At the start of an overhead irrigation track, water, mains cable and a tow rope must be anchored to a galvanised pipe rail of 42.4 mm diameter; 150 anchors a year are needed. Measure from the rail's underside, midway between two vertical M8 bolts that pass through it 50 mm apart along its length. An R3/4 hose tail and its G3/4 coupling grip the part from both sides, their axis parallel to the rail and 102.3 mm below it. The 9 mm cable needs an M16 gland 45 mm lower and 15.5 mm towards the house's middle. An M6 earth bolt and the rope's end sit 38.8 mm below the rail, 22 mm to either side. Towards the gable, a hanger's foot begins 60 mm from the datum. The rope can pull with 150 N along the rail, in wet air.

Everything passes through one plane square to the rail, so a single fold does the job: a flat leg under the pipe and a 175 mm leg hanging down. The hanging leg's outer face stands 56 mm from the bolts' middle, 4 mm short of the hanger's foot.

I laser-cut 4 mm S235, 70 mm wide, fold it once and galvanise it, which suits the wet air and the rail it touches. The rope's pull gives 150 N x 39 mm / 163 mm³ = 36 MPa at the nearer bolt hole.

The holes are cut in the flat: two of 9 mm for the rail bolts, 27 mm for the hose tail's thread, 16.5 mm for the gland and two of 6.6 mm for earth and rope. Hose tail and coupling screw together through the plate and clamp it, so the water joint needs no fixing of its own. Below the gland hole, 19 mm of plate remains.

The part in build123d (millimetres):

```python
"""Supply bracket."""

import math
from build123d import *

Y = Vector(0, 1, 0)
Z = Vector(0, 0, 1)
BOTH = (-1, 1)
CLEAR = {4: 4.5, 5: 5.5, 6: 6.6, 8: 9, 10: 11}
G34 = 26.44
PIPE_Z = 93  # cancels out: the part is drawn from the rail's underside, midway between the bolts
RAIL_D = 42.4
RAIL_Z = PIPE_Z + 1355
RAIL_UNDER = RAIL_Z - RAIL_D / 2
BOLT_PAIR = 50
STOP_BACK = 45
ANCHOR_T, ANCHOR_W, ANCHOR_FACE, ANCHOR_H, MAINS_BELOW, ANCHOR_HOLE_X = 4, 70, 52, 175, 45, 22
HOSE_D = 29
GLAND_HOLE = 16.5
BOW_R = 80
BOW_Z = -218
MAINS_X = 15.5
HOSE_Z = RAIL_Z + BOW_Z + BOW_R + HOSE_D / 2
ROPE_Z = -60


def about(size, middle=0):
    return middle - size / 2, middle + size / 2


def rod(d, start, way, length, mode=Mode.ADD):
    with Locations(Plane(start, z_dir=way)):
        Cylinder(d / 2, length, align=(Align.CENTER, Align.CENTER, Align.MIN), mode=mode)


def bore(d, start, way, length):
    rod(d, start, way, length, Mode.SUBTRACT)


def through(d, way, *points, length=120):
    for point in points:
        bore(d, Vector(point) - way * (length / 2), way, length)


def folded(points, t, plane):
    """The section of a sheet with square bends; the metal lies left of the points."""
    radius = t if t < 3 else t + 1
    face = [Vector(p) for p in points]
    left = [Z.cross(b - a).normalized() * t for a, b in zip(face, face[1:])]
    back = [face[0] + left[0], *(p + a + b for p, a, b in zip(face[1:], left, left[1:])), face[-1] + left[-1]]
    with BuildSketch(plane) as sketch:
        Polygon(*face, *back[::-1], align=None)
        for p, q, a, b in zip(face[1:], back[1:], left, left[1:]):
            outer, inner = (p, q) if a.cross(b).Z > 0 else (q, p)
            fillet(sketch.vertices().sort_by_distance(inner)[0], radius)
            fillet(sketch.vertices().sort_by_distance(outer)[0], radius + t)
    return sketch.sketch


hose = HOSE_Z - RAIL_UNDER
with BuildPart() as bracket:
    extrude(folded([(STOP_BACK, 0), (-ANCHOR_FACE - ANCHOR_T, 0), (-ANCHOR_FACE - ANCHOR_T, -ANCHOR_H)], ANCHOR_T, Plane.YZ), ANCHOR_W / 2, both=True)
    through(CLEAR[8], Z, *[(0, y, 0) for y in about(BOLT_PAIR)])
    through(math.ceil(G34), Y, (0, -ANCHOR_FACE, hose))
    through(GLAND_HOLE, Y, (MAINS_X, -ANCHOR_FACE, hose - MAINS_BELOW))
    through(CLEAR[6], Y, *[(s * ANCHOR_HOLE_X, -ANCHOR_FACE, ROPE_Z + RAIL_D / 2) for s in BOTH])  # earth bolt, tow rope

result = bracket.part
```
